Furnace brazing leaves the copper stem of a vacuum interrupter dead soft, yet a steel connector must screw into its end. The connector is M12, enters 20 mm and is locked by a nut tightened to about 20 kN. In service the joint is pushed with 3.1 kN and jerked outward with about 6 kN, 10,000 times. The stem's end face is 30 mm across and has a blind hole of 16 mm, 36.5 mm deep. Design the piece that takes the thread; it goes through the vacuum furnace with the stem. 1,200 a year, three to a breaker.

Threads cut straight into annealed copper would yield when the nut is tightened, so the thread needs steel round it. I turn an insert from 304L, which stays clean in the furnace. Its body is 15.95 mm across and 36 mm long, leaving a thin gap for braze. On 1,810 mm² of joint the 6 kN jerk is only 3.3 MPa.

A collar 24 mm across and 3 mm thick lies on the end of the stem. The lock nut tightens against it, so the 20 kN stays between nut, connector and insert. The collar also spreads the closing push over 251 mm² of copper, at 12 MPa. The M12 thread runs 24 mm deep, more than the connector needs. A 4 mm hole goes on through the bottom, since gas trapped under the insert would otherwise push it out or spoil the braze.

The model, in CadQuery:

```python
"""Stem insert. Brazed into the moving stem, so that the connector's thread and its lock nut bear on steel; the opening snatch puts 12 MPa on the soft copper round it."""

import cadquery as cq

RUN = 0.05
COARSE = {3: 0.5, 4: 0.7, 5: 0.8, 6: 1, 8: 1.25, 10: 1.5, 12: 1.75, 16: 2}
CORE = {3: 2.5, 4: 3.3, 5: 4.2, 6: 5, 8: 6.8, 10: 8.5, 12: 10.2, 16: 14}
STEM_INSERT_D, STEM_INSERT_L, STEM_COLLAR_D, STEM_COLLAR_T, STEM_THREAD_L = 16, 36, 24, 3, 20


def tap(d, top, depth):
    """A blind thread down from top; the core hole goes on for two and a half pitches and ends in the drill's point."""
    r, end = CORE[d] / 2, depth + 2.5 * COARSE[d]
    return (
        cq.Workplane("XZ")
        .polyline([
            (0, top),
            (d / 2, top),
            (d / 2, top - depth),
            (r, top - depth),
            (r, top - end),
            (0, top - end - 0.6 * r),
        ])
        .close()
        .revolve(360, (0, 0), (0, 1))
    )


collar = cq.Workplane("XY").circle(STEM_COLLAR_D / 2).extrude(STEM_COLLAR_T)
shank = cq.Workplane("XY").circle((STEM_INSERT_D - RUN) / 2).extrude(-STEM_INSERT_L)

result = (
    collar.union(shank)
    .faces("<Z or >Z")
    .edges()
    .chamfer(0.5)
    .cut(tap(12, STEM_COLLAR_T, depth=STEM_THREAD_L + 4))
    .faces(">Z")
    .workplane(origin=(0, 0, 0))
    .hole(4)  # vents the seat in the furnace
)
```
